Front half of a current transformer's body, holding core, coils and terminals round a 660 V busbar. 20,000 a year, V-0, finger-safe, -15 to 50 °C, never reopened. Millimetres from the terminal face's centre at the seam: x into this half, y toward the yoke, z across.

Bars: 80x10 to 80x50, centred y 71; 3 kV to coils; M5 clamp screws, ISO 4035 nuts, 100 N each.
Rear half: outline y 0–112, z ±57; lip 0.9 wide, 1 high, 1.1 inside it, with an energy director 0.5 high on top.
Core: 18 thick, back y 15, thrust 15 N. Bobbin sleeves 21.6x15.6, z ±38.5, end flanges y 108.1–109.6.
Terminal block: y 6.3–27; Ø7 screw head, x 9.6, z 48.6; Ø6 driver. Ring lug 4-2.5 enters along z at y 17.2.
Cover: 27.6x33.2, z 38, seated y 4, barb 0.8; 5x2 seal tab through it.
Yoke: M5 studs, y 130, z ±49.8, pulling 58 N each.

V-0 polycarbonate is injection moulded with 2 mm walls and pulled along x. Only the cover bay and the wire port need slides. A rebate 1.15 mm deep takes the 1 mm lip and leaves 0.15 mm for the melt of an ultrasonic weld.

Of four nut lugs round the 82 x 52 mm window, two face one across the bar, so a thin bar is held at three points. The screw's axis is 4.8 mm above the face: 100 x 4.8 = 480 N·mm. Side webs raise the root's section modulus to about 70 mm3, so it sees 7 MPa.

Two tongues reach 24 mm into the yoke, with 1.5 mm lead-ins. Their eyes sit 0.15 mm back to take up about half of the studs' play. Four ribs back the core.

The screwdriver hole narrows to 6.5 mm: the shaft passes, the screw head cannot. The wire port, 8.4 x 5.6 mm, admits the ring lug but no finger.

The part in CadQuery (millimetres):

```python
"""Near body shell, drawn with x as in the brief and mirrored at the end, so that the solid lies at negative x."""

from math import radians, tan
import cadquery as cq

LENGTH, HEIGHT, THICK, WALL = 145, 114, 32, 2
HALF, TOP, FLOOR = THICK / 2, HEIGHT / 2, THICK / 2 - WALL
WINDOW_L, WINDOW_H = 82, 52  # CT window for a bar 80 x 10
SPLIT, PLAY, FIT = 112, 0.2, 0.15
WINDOW_Y = SPLIT - WINDOW_L
BAR_Y = SPLIT - WINDOW_L / 2
DRAFT, RIB_DRAFT, SHUT_DRAFT = 1, 0.6, 3
CORNER_R, EDGE_R, INSIDE_R = 1.4, 0.7, 0.5
LIP_W, LIP_H, LIP_PLAY = 0.9, 1, 0.1  # stepped ultrasonic seam
MELT = 0.15  # the film that the energy director melts to
RIB, RIB_Z, RIB_TIP, RIB_LAP, PROP_L, PROP_PITCH = 1.2, 15, 6, 3, 5, 4.5
SEAT_Z = (6, RIB_Z)
SEAT_TIP = 2.5
LUG_W, LUG_H, LUG_ROOT, LUG_TIP, LUG_WALL, LUG_BACK, LUG_SET, LUG_PITCH = 11, 9, 9.4, 7, 1.2, 2.2, 0.4, 25
LUG_NUT_W, LUG_NUT_T, LUG_SLOT, LUG_AXIS = 8.4, 3.1, 5.4, 4.8  # for a clamp screw M5 and its nut ISO 4035
PANEL_DEEP = 0.25  # sunk fields for the polarity marks
BODY_PANELS = [(10, 19.5, 0, 15), (15, 22.5, 47.5, 11)]
RECESS_W, RECESS_H, RECESS_DEEP = 27, 40, 0.7
CORE_W = 18
CORE_Y0 = 15
LEG_Z = 38.5
CORE_PLAY = 0.4
CORE_SIDE = CORE_W / 2 + CORE_PLAY
TUBE_W = 21.6
TUBE_H = 15.6
FLANGE_T = 1.5
STOP_Y = SPLIT - WALL - 2 * PLAY - FLANGE_T
SLEEVE_TOP = LEG_Z + TUBE_H / 2 + 2 * PLAY
SCREW_Y = 130
SCREW_Z = 49.8
SCREW_HOLE = 5.5
TONGUE_W = 9.8
TONGUE_X = 9
LEAD_IN = 1.5
EYE_D = 5.35
EYE_SET = 0.15
EYE_SINK = 0.7
BAY_Z, BAY_H, BAY_DEEP = 38, 34, 4
COVER_H = 4.5
PANEL_L = 18
EAR_W = 8
EAR_T = 2
BARB = 0.8
BARB_H = 1.2
SLIT = 1
BARB_POCKET = BAY_DEEP - BARB_H - 2 * FIT, BAY_DEEP, BAY_Z, PANEL_L - SLIT  # from y, to y, z, width
TAB_W = 5
POLE_X, PORT_Y, PORT_W, PORT_L = 9.6, 17.2, 8.4, 5.6
POLE_Z = 48.6
POLE_D = 4
DRIVER_HOLE = 6.7
PLATE_T = 1.5
BLOCK_WALL = 1.2
BLOCK_BACK = 27
TAB_T = 2
BLOCK_FRONT = BAY_DEEP + WALL + 2 * FIT
BLOCK_TOP = TOP - WALL - 2 * PLAY
TIP_ROOM = POLE_D + PLATE_T + 3 * PLAY
SIDES = (1, -1)


def pad(y0, y1, z, width, x0, x1, angle=DRAFT, r=0):
    """A rectangle from y0 to y1 about height z, drawn from x0 to x1 and narrowing on the way."""
    plan = cq.Sketch().rect(y1 - y0, width)
    if r:
        plan = plan.vertices().fillet(r).reset()
    plane = cq.Plane((x0, (y0 + y1) / 2, z), (0, 1, 0), (x1 - x0, 0, 0))
    return cq.Workplane(plane).placeSketch(plan).extrude(abs(x1 - x0), taper=angle)


def rib(y0, y1, z, width=RIB, tip=RIB_TIP):
    """A rib that stands on a shell's floor."""
    return pad(y0, y1, z, width, FLOOR, tip, angle=RIB_DRAFT)


def clamp_lug():
    """Nut pocket between two slotted walls; it stands on z = 0, with the window toward -y."""
    back = (
        cq.Workplane("YZ")
        .polyline([(LUG_ROOT, 0), (LUG_ROOT, LUG_H), (LUG_TIP, LUG_H)])
        .close()
        .extrude(LUG_W, both=True)
    )
    slot_top = LUG_SLOT / 2 + LUG_H * tan(radians(DRAFT))
    slot = (
        cq.Workplane("XZ")
        .moveTo(-LUG_SLOT / 2, LUG_AXIS)
        .threePointArc((0, LUG_AXIS - LUG_SLOT / 2), (LUG_SLOT / 2, LUG_AXIS))
        .lineTo(slot_top, LUG_AXIS + LUG_H)
        .lineTo(-slot_top, LUG_AXIS + LUG_H)
        .close()
        .extrude(-LUG_ROOT)
    )
    pocket_y = LUG_WALL + LUG_NUT_T / 2
    return (
        cq.Workplane("XY")
        .rect(LUG_W, LUG_ROOT, centered=(True, False))
        .extrude(LUG_H, taper=RIB_DRAFT)
        .cut(back)
        .copyWorkplane(cq.Workplane("XY", origin=(0, 0, LUG_H)))
        .pushPoints([(0, pocket_y), (0, pocket_y + LUG_NUT_T + LUG_BACK)])
        .rect(LUG_NUT_W, LUG_NUT_T)
        .cutBlind(-LUG_H, taper=RIB_DRAFT)
        .cut(slot)
        .translate((0, LUG_SET, 0))
    )


def body_inside(inset, depth, angle=0):
    """The U of the body, set in from its outline at the seam and narrowing up to its depth."""
    end = inset + depth * tan(radians(angle))
    inside = pad(inset, SPLIT - inset, 0, HEIGHT - 2 * inset, 0, depth, angle)
    for y, z, reach, width in (
        (SPLIT, 0, WINDOW_L, WINDOW_H),
        (0, BAY_Z, BAY_DEEP, BAY_H + PLAY * 2),
        (0, 0, RECESS_DEEP, RECESS_H),
    ):
        inside = inside.cut(pad(y - reach - end, y + reach + end, z, width + 2 * end, depth, 0, angle))
    return inside


def terminal_ways():
    """The wire port through the top wall, and the screwdriver's hole through the bay's floor."""
    port = (
        cq.Workplane("XY", origin=(POLE_X, PORT_Y, BLOCK_TOP - INSIDE_R))
        .placeSketch(cq.Sketch().rect(PORT_W, PORT_L).vertices().fillet(INSIDE_R).reset())
        .extrude(2 * WALL, taper=-DRAFT)
    )
    hole = (
        cq.Workplane("ZX", origin=(POLE_X, 0, POLE_Z))
        .circle(DRIVER_HOLE / 2)
        .extrude(BLOCK_FRONT, taper=DRAFT)
    )
    return port, hole


def upper_tongue():
    """Its tip and its eye have lead-ins. The eye is set back by about half of the stud's play, so that the core springs lose less preload."""
    outer = SCREW_Z + TONGUE_W / 2
    middle, width = (outer + SLEEVE_TOP) / 2, outer - SLEEVE_TOP
    tip = (
        cq.Workplane("XY", origin=(TONGUE_X, SCREW_Y + TONGUE_W / 2 + LEAD_IN, 0))
        .polygon(4, 2 * (LEAD_IN + TONGUE_X * tan(radians(SHUT_DRAFT))))
        .extrude(TOP)
    )
    eye = cq.Solid.makeCone(
        EYE_D / 2, SCREW_HOLE / 2, TONGUE_X, cq.Vector(0, SCREW_Y - EYE_SET, SCREW_Z), cq.Vector(1, 0, 0)
    )
    return (
        cq.Workplane("YZ", origin=(0, SCREW_Y + LEAD_IN / 2, SCREW_Z))
        .slot2D(LEAD_IN + TONGUE_W, TONGUE_W)
        .extrude(TONGUE_X, taper=SHUT_DRAFT)
        .union(pad(SPLIT - EDGE_R, SCREW_Y + LEAD_IN / 2, middle, width, 0, TONGUE_X, SHUT_DRAFT))
        .cut(tip)
        .cut(eye)
        .faces(">X")
        .edges(cq.selectors.RadiusNthSelector(0))
        .chamfer(EYE_SINK)
        .cut(pad(SPLIT, SCREW_Y - TONGUE_W / 2, middle, width - 2 * WALL, 0, TONGUE_X - WALL, r=1))
    )


def body_shell():
    lug, tongue = clamp_lug(), upper_tongue()
    shell = pad(0, SPLIT, 0, HEIGHT, 0, HALF, r=CORNER_R).faces(">X").edges().fillet(EDGE_R)
    shell = shell.cut(pad(WINDOW_Y, LENGTH, 0, WINDOW_H, 0, HALF, -DRAFT, r=EDGE_R))
    # The rebate that the far shell's lip melts against, and the hollow
    shell = shell.cut(body_inside(WALL - LIP_W - LIP_PLAY, LIP_H + MELT))
    shell = shell.cut(body_inside(WALL, FLOOR, DRAFT).faces(">X").edges().fillet(INSIDE_R))
    for side in SIDES:
        # Tongue with an eye for the thumb screw, and the passage for the bobbin's sleeve
        shell = shell.union(tongue if side > 0 else tongue.mirror("XY"))
        shell = shell.cut(
            pad(SPLIT - 2 * WALL, SPLIT + 1, side * LEG_Z, TUBE_H + 2 * PLAY, 0, TUBE_W / 2 + PLAY, RIB_DRAFT)
        )
        # Ribs take the core's thrust, centre it and stop the bobbin
        for z in SEAT_Z:
            shell = shell.union(rib(WALL, CORE_Y0, side * z, tip=SEAT_TIP))
        shell = shell.union(rib(WALL, CORE_Y0 + RIB_LAP, side * RIB_Z, tip=CORE_SIDE))
        shell = shell.union(
            rib(STOP_Y - PLAY - RIB, STOP_Y - PLAY, side * (TOP - WALL + SLEEVE_TOP) / 2, TOP - WALL - SLEEVE_TOP)
        )
    # Label recess, terminal bay, and the notch for the cover's catch
    for deep, z, width, height in ((RECESS_DEEP, 0, RECESS_W, RECESS_H), (BAY_DEEP, BAY_Z, 2 * FLOOR, BAY_H)):
        flare = 2 * (deep + 1) * tan(radians(DRAFT))
        shell = shell.cut(
            cq.Workplane("ZX", origin=(0, -1, z))
            .rect(height + flare, width + flare)
            .extrude(deep + 1, taper=DRAFT)
        )
    shell = shell.cut(pad(-1, BAY_DEEP - COVER_H + EAR_T + 2 * FIT, BAY_Z, EAR_W + 4 * PLAY, HALF, FLOOR))
    # Pocket for the barb and slot for the seal tab
    shell = shell.cut(pad(*BARB_POCKET, FLOOR, FLOOR + BARB, 0))
    shell = shell.cut(pad(BAY_DEEP - 1, BLOCK_FRONT, BAY_Z, TAB_W + 2 * PLAY, 0, TAB_T / 2 + PLAY))
    for way in terminal_ways():
        shell = shell.cut(way)
    # Ribs carry the terminal block and take the screwdriver's push
    shell = shell.union(
        rib(BLOCK_BACK - PROP_L, BLOCK_BACK, POLE_Z - TIP_ROOM / 2 - BLOCK_WALL - RIB / 2, tip=CORE_SIDE)
    )
    for side in SIDES:
        shell = shell.union(rib(BLOCK_BACK, BLOCK_BACK + PROP_L, POLE_Z + side * PROP_PITCH / 2))
    for panel in BODY_PANELS:
        shell = shell.cut(pad(*panel, HALF, HALF - PANEL_DEEP, r=EDGE_R))
    outside = cq.Location(cq.Plane((HALF, 0, 0), (0, 1, 0), (1, 0, 0)))
    for y, z, angle in (
        (BAR_Y, WINDOW_H / 2, 0),
        (WINDOW_Y, 0, 90),
        *[(BAR_Y + side * LUG_PITCH / 2, -WINDOW_H / 2, 180) for side in SIDES],
    ):
        place = outside * cq.Location((y, z, 0), (0, 0, 1), angle)
        shell = shell.union(cq.Workplane(obj=lug.val().moved(place)))
    return shell


result = body_shell().mirror("YZ")
```
